A steering pushrod runs along the open cockpit floor of a model airboat, under the propeller. The rod is 1.6 mm stainless wire, 181 mm between its end joints, and carries up to 16 N in compression. Bare, it would buckle at about 19 N. Please design the piece that stops it from bowing sideways or up towards the blades.

Datum: the floor directly under the rod, 104 mm from the rod's servo end. The rod's axis is 6.5 mm up and runs fore and aft. It slides by 9 mm each way and shifts sideways by up to 0.6 mm. Two 2.2 mm screws enter the floor 7.5 mm to either side. The blades pass 20 mm above the floor.

Water, sand and weed get in, at 0 to 45 °C. Build rate: 3,000 boats a year, one piece each.

A saddle over the rod can be fitted after the rod is in place, and sand and weed can wash out through its open ends. It is moulded in glass-filled nylon, on which a steel rod slides without grease.

The tunnel is about 4 mm wide at the rod. That leaves 1.2 mm on each side, more than the 0.6 mm of normal shift, so the rod runs free and touches only when it starts to bow. The roof is 1.2 mm above the rod. Below it the floor is the only stop, 5.7 mm away.

The saddle is 10 mm high, half the height of the blades' path. Its side walls are just under 2 mm thick and the roof is 1.5 mm. Two flat ears, 1.5 mm thick, take the screws 15 mm apart. The outside tapers by 3° to leave the mould.

CAD program (build123d, mm):

```python
"""Rod guide. A saddle over the pushrod, which runs along y."""

from build123d import *

WALL = 1.5
DRAFT = 1
TAP_CLEAR = 2.6
GUIDE_PITCH = 15
GUIDE_W = 6
GUIDE_H = 10
GUIDE_SLOT = 3.8


def rounded_outline(corners):
    """A face through corners (x, y, radius); a corner with no radius stays sharp."""
    with BuildSketch(mode=Mode.PRIVATE) as outline:
        turn = sum(a[0] * b[1] - b[0] * a[1] for a, b in zip(corners, corners[1:] + corners[:1]))
        Polygon(*[c[:2] for c in (corners if turn > 0 else corners[::-1])], align=None)
        for x, y, *radius in corners:
            if radius and radius[0] > 0:
                fillet(outline.vertices().sort_by_distance((x, y, 0))[0], radius[0])
    return outline.sketch


def mirrored(half):
    """The corners of one side, followed by those of the other."""
    return half + [(-x, *rest) for x, *rest in half[::-1] if x]


def along(corners, aft, fore):
    """A cross section (x, z, radius) drawn forward from aft to fore."""
    return extrude(Plane.XZ.offset(-aft) * rounded_outline(corners), aft - fore, mode=Mode.PRIVATE)


def guide_tunnel():
    return along(mirrored([(GUIDE_SLOT / 2 + 0.4, -1), (GUIDE_SLOT / 2, GUIDE_H - WALL, 1)]), 5 * GUIDE_W, -5 * GUIDE_W)


with BuildPart() as guide:
    with BuildSketch():
        SlotCenterToCenter(GUIDE_PITCH, GUIDE_W)
    extrude(amount=WALL, taper=DRAFT)
    with BuildSketch():
        RectangleRounded(GUIDE_SLOT + 2 * WALL + 1.6, GUIDE_W + 1, 1)
    extrude(amount=GUIDE_H, taper=3 * DRAFT)
    fillet(guide.edges().group_by(Axis.Z)[-1], 0.5)
    add(guide_tunnel(), mode=Mode.SUBTRACT)
    with GridLocations(GUIDE_PITCH, 1, 2, 1):
        Hole(TAP_CLEAR / 2)

result = guide.part
```
